- Folding leg that props up the rear of a laptop cooling pad; two per pad, 120,000 a year.
- Datum: hinge axis, leg folded flat and pointing forward.
- Hinge: open-topped seats for a ∅6 pin, in 2.5 mm walls on both sides of a slot 24.6 mm wide. The case's upper shell closes the seats 0.15 mm above the pin.
- It swings down through 100°. There the slot's rear edge, 5.1 mm behind the axis and 6 mm below it, must stop it.
- A soft end piece, 24 × 8 mm outside, has its rounded end centred 72.5 mm from the axis. Its mouth is 6 mm nearer, with a socket 19.9 × 3.5 mm and 7 deep that stretches.
- Behind the hinge hangs a springy plastic strip, 20 mm wide. Its face is 4.25 mm from the axis, from 2 mm below it upward, and it can give about 1 mm. The leg must use it to stay open when the pad is lifted, and leave it unloaded at both ends of the swing.
- Load: up to 100 N upward at the end, when someone leans on one corner, with the leg leaning 23° from vertical.

Pins, arm and cam are one ABS moulding, parted through the pins, so the hinge needs no other pieces.

The arm is 24 × 8 mm. Its back meets the slot's edge 6.8 mm from the axis, where bending peaks at 100 × sin 23° × 65.7 = about 2,570 N·mm. Three pockets, 5.5 mm deep, core the side that is hidden when folded and leave a 2.5 mm skin on the back. The stress there is about 24 MPa, which ABS carries.

A nose on the hub reaches 5.3 mm from the axis. It points 55° below the rearward direction when folded, so it passes the strip halfway through the swing and bends it by about 1 mm. At both ends of the swing the nose comes just short of the strip. With the leg open, a plain sloping back would hold the strip's lower end bent by 0.16 mm. So the back has a recess 0.3 mm deep and 21 mm wide, from 1 to 4 mm along the arm from the axis, which clears the strip by about 0.14 mm. The skin is 2.2 mm thick there, but bending is at most 2,570 × 4 / 6.8 = about 1,510 N·mm, and the stress about 15 MPa.

A tenon 20 × 4 × 7 mm takes the soft end piece, whose 3.5 mm socket stretches by 0.5 mm to grip it.

The part in FreeCAD (millimetres):

```python
"""Long leg."""

import math

import FreeCAD as App
import Part
from FreeCAD import Vector

WALL, DRAFT, PLAY = 2.5, 1, 0.15
LEG_W, LEG_T, PIN_D = 24, 8, 6
TIP_L = 10
TENON_W = 20
TENON_L = 7
TENON_T = 4
CAM_RISE, CAM_R, CAM_ANGLE = 1.3, 1.5, -55  # on a leg's hub; it passes a leaf, which then holds the leg open
LEAF_W = 20
LONG_LEG = 72.5
POCKET_W = LEG_W + 4 * PLAY
length = LONG_LEG

X, Y, Z = Vector(1, 0, 0), Vector(0, 1, 0), Vector(0, 0, 1)
slope = math.tan(math.radians(DRAFT))

# lies folded, pins on the x axis
bar = length + LEG_T / 2 - TIP_L
hub_r = LEG_T / 2
x0 = -(LEG_W + 1) / 2
top, bottom = Vector(x0, 0, hub_r), Vector(x0, 0, -hub_r)
hub = Part.Arc(top, Vector(x0, hub_r, 0), bottom).toShape()
beam = Part.makePolygon([
    bottom,
    Vector(x0, -bar + hub_r * slope, -hub_r),
    Vector(x0, -bar, 0),
    Vector(x0, -bar + hub_r * slope, hub_r),
    top,
])
arm = Part.Face(Part.Wire([hub] + beam.Edges)).extrude(X * (LEG_W + 1))

# the sides narrow up and down from the middle
y0 = -(bar + 1)
side = LEG_W / 2
inset = LEG_T * slope
drafted = Part.Face(Part.makePolygon([
    Vector(side, y0, 0),
    Vector(side - inset, y0, LEG_T),
    Vector(-side + inset, y0, LEG_T),
    Vector(-side, y0, 0),
    Vector(-side + inset, y0, -LEG_T),
    Vector(side - inset, y0, -LEG_T),
    Vector(side, y0, 0),
])).extrude(Y * (bar + 1 + LEG_T))

# the cam's outline: two arcs and their common tangents
cam_x = hub_r + CAM_RISE - CAM_R
tangent = math.acos((hub_r - CAM_R) / cam_x)
c, s = math.cos(tangent), math.sin(tangent)
x0 = -LEAF_W / 2
hub_top, hub_bottom = Vector(x0, hub_r * c, hub_r * s), Vector(x0, hub_r * c, -hub_r * s)
tip_top = Vector(x0, cam_x + CAM_R * c, CAM_R * s)
tip_bottom = Vector(x0, cam_x + CAM_R * c, -CAM_R * s)
outline = Part.Wire([
    Part.Arc(hub_top, Vector(x0, -hub_r, 0), hub_bottom).toShape(),
    Part.LineSegment(hub_bottom, tip_bottom).toShape(),
    Part.Arc(tip_bottom, Vector(x0, cam_x + CAM_R, 0), tip_top).toShape(),
    Part.LineSegment(tip_top, hub_top).toShape(),
])
cam = Part.Face(outline).extrude(X * LEAF_W).rotated(Vector(), X, CAM_ANGLE)

pin_l = POCKET_W + 2 * WALL
pin = Part.makeCylinder(PIN_D / 2, pin_l, Vector(-pin_l / 2, 0, 0), X)
tenon = Part.makeBox(TENON_W, bar + TENON_L, TENON_T, Vector(-TENON_W / 2, -(bar + TENON_L), -TENON_T / 2))

# a pocket narrows downwards; its corners are quarter cones
corner_r = 1
depth = LEG_T - WALL
narrow = depth * slope
px, py = 5.4 / 2, (bar - 0.5) / 2
cx, cy = px - corner_r, py - corner_r
across = Part.Face(Part.makePolygon([
    Vector(-px, -cy, 0),
    Vector(px, -cy, 0),
    Vector(px - narrow, -cy, -depth),
    Vector(-px + narrow, -cy, -depth),
    Vector(-px, -cy, 0),
])).extrude(Y * (2 * cy))
along = Part.Face(Part.makePolygon([
    Vector(-cx, -py, 0),
    Vector(-cx, py, 0),
    Vector(-cx, py - narrow, -depth),
    Vector(-cx, -py + narrow, -depth),
    Vector(-cx, -py, 0),
])).extrude(X * (2 * cx))
cone = Part.makeCone(corner_r - narrow, corner_r, depth, Vector(0, 0, -depth), Z, 90)
corners = [
    cone.rotated(Vector(), Z, angle).translated(Vector(x, y, 0))
    for x, y, angle in ((cx, cy, 0), (-cx, cy, 90), (-cx, -cy, 180), (cx, -cy, 270))
]
pocket = across.multiFuse([along] + corners).removeSplitter()
pockets = [pocket.translated(Vector(x, 1.5 - py, LEG_T / 2)) for x in (-7.2, 0, 7.2)]

# 0.3 deep in the arm's back, clear of the leaf's lower end when the leg is open
recess = Part.makeBox(LEAF_W + 1, 3, 2 * 0.3, Vector(-(LEAF_W + 1) / 2, -4, -LEG_T / 2 - 0.3))

leg = arm.common(drafted).fuse(cam).fuse(pin).fuse(tenon)
result = leg.cut(pockets + [recess]).removeSplitter()
Part.show(result)
```
